- Closes the rear of a field robot's dry, welded aluminium tub, and supports the tail cover.
- Datum: x rearward from the robot's middle, y to the right seen from behind, z up from the ground.
- Motor stay: a 4 mm plate welded upright to the dry side at y = -102, z = 340 to 420; it brings most of a 3.1 kN downward pull.
- Side plates: inner faces 412 mm apart.
- Lower body: its rear end reaches x = 445, with its top edge at z = 332.
- Tail cover: stands at z = 335 and reaches x = 522, but only x = 507 in the recess across its middle, from y = -122 to 122; its front gasket presses on a flat face at x = 385.
- Deck gasket: rests on this part at z = 479.
- Deck rail: a 15 mm square bar on the dry side, with M5 threads at y = ±120, z = 471.5.
- Leads pass in seven sealing grommets for 22 mm holes, at (y, z) = (15, 374), (-15, 374), (-76, 356), (76, 356), (-40, 356), (70, 388), (-70, 388).
- Rain and dust outside; 20 a year.

The brief wants an upright sealing face and a level ledge that meet in one line, so a single fold does both and leaves no seam there to leak. I cut it by laser from 3 mm 5052 sheet, which folds and welds well, and it is powder coated with the tub.

The wall's outer face lies at x = 385 and rises to z = 479. The ledge's top is at z = 335 and runs out to x = 519, 3 mm short of the cover's tip, which hides it on both sides of the recess. In the recess it stands out 12 mm past the cover's foot and shows. Its underside, at 332, lands on the lower body's edge for welding. The full 412 mm width meets both side plates, whose welds take on the motor stay's pull.

The inside bend radius is 3 mm. The lowest grommet holes start at z = 345, 7 mm above the end of the bend, so their lips lie on flat metal. The two holes nearest each other keep 8 mm between them. Two 5.5 mm holes take the rail's M5 screws.

The model, in CadQuery:

```python
"""Rear wall."""

import cadquery as cq

HALF = 212  # to the outer face of a side plate
SIDE_T = 6
INNER = HALF - SIDE_T
SHEET = 3
SHELF_Z = 335
WALL_X = 385
DECK_Z, DECK_T = 485, 4
TUB_TOP = DECK_Z - DECK_T
RAIL = 15  # square bar under the deck's rim
GASKET_GAP = 2
WALL_TOP = TUB_TOP - GASKET_GAP
RAIL_Z = WALL_TOP - RAIL / 2
END_RAIL_SCREWS = (-120, 120)
SHELL = 3
COVER_TIP = 522
CLEAR = {3: 3.4, 4: 4.5, 5: 5.5, 6: 6.6, 8: 9}

GROMMET_HOLE = 22
REAR_POWER = {"isolator in": (15, 374), "isolator out": (-15, 374), "charge": (-76, 356)}
REAR_SIGNAL = {"stop": (70, 388), "start": (-40, 356), "Ethernet": (76, 356)}
REAR_LEADS = REAR_POWER | REAR_SIGNAL | {"release": (-70, 388)}
leads = REAR_LEADS

# The bent sheet: the inside radius is SHEET, the outside radius twice that
wall = (
    cq.Workplane("XZ")
    .polyline([
        (COVER_TIP - SHELL, SHELF_Z),
        (WALL_X, SHELF_Z),
        (WALL_X, WALL_TOP),
        (WALL_X - SHEET, WALL_TOP),
        (WALL_X - SHEET, SHELF_Z - SHEET),
        (COVER_TIP - SHELL, SHELF_Z - SHEET),
    ])
    .close()
    .extrude(INNER, both=True)
    .edges(cq.selectors.NearestToPointSelector((WALL_X, 0, SHELF_Z)))
    .fillet(SHEET)
    .edges(cq.selectors.NearestToPointSelector((WALL_X - SHEET, 0, SHELF_Z - SHEET)))
    .fillet(2 * SHEET)
)

# Rail screws and cable grommets
wall = (
    wall.copyWorkplane(cq.Workplane("YZ", origin=(WALL_X, 0, 0)))
    .pushPoints([(y, RAIL_Z) for y in END_RAIL_SCREWS])
    .hole(CLEAR[5], SHEET)
    .pushPoints(list(leads.values()))
    .hole(GROMMET_HOLE, SHEET)
)

result = wall
```
